Buffer collects round the screw heads of a blotter, and users wipe the surfaces with alcohol. Design one plug that closes all fourteen screw wells in a unit, which makes 42,000 a year.

Every well is round, 9 mm in diameter. Eight of them open downward in the lids. The shallowest is 4.5 mm deep and holds a screw head 6.6 mm across, whose face lies 1.6 mm inside the mouth. The other six open upward in the latch blocks. There the head is 8 mm across and lies 3.9 mm inside the mouth.

The plug may stand out by up to 1 mm. It must stay in overhead without glue, go in by thumb, and come out for service. Temperatures run from 4 to 70 °C.

Two different screw heads share one well size, so the plug has to go round the small head and stop above the large one. A hollow cap does both. It is 4 mm long, with a 7 mm bore that starts 1.2 mm behind the face.

In the lids' shallowest wells the bore goes over the 6.6 mm head, and the cap stands 0.5 mm proud. The 7 mm bore is loose on that head only outside the well. Inside, (9 - 6.6) / 2 = 1.2 mm is left round the head, and the squeezed wall fills it, so the cap rubs on the head as it goes in. In the latch blocks it goes in 3.8 mm and just clears the 8 mm head, 0.2 mm proud.

The outside is 9.4 mm, squeezed by 0.4 mm in the well. That grip holds it overhead, and the 1.2 mm wall gives way easily to a thumb. Silicone withstands buffer, alcohol and 70 °C. The cap is compression-moulded, parted at the open end, so no flash shows on the face. The face's edge is rounded by 0.5 mm.

The part in FreeCAD (millimetres):

```python
"""Screw cap."""

import FreeCAD as App
import Part
from FreeCAD import Vector

CAP_D = 9
CAP_H = 4


def rod(d, start, end):
    return Part.makeCylinder(d / 2, abs(end - start), Vector(0, 0, min(start, end)))


cap = rod(CAP_D + 0.4, 0, -CAP_H)
cap = cap.makeFillet(0.5, [e for e in cap.Edges if abs(e.CenterOfMass.z) < 0.01])
cap = cap.cut(rod(7, -1.2, -CAP_H))

result = cap
Part.show(result)
```
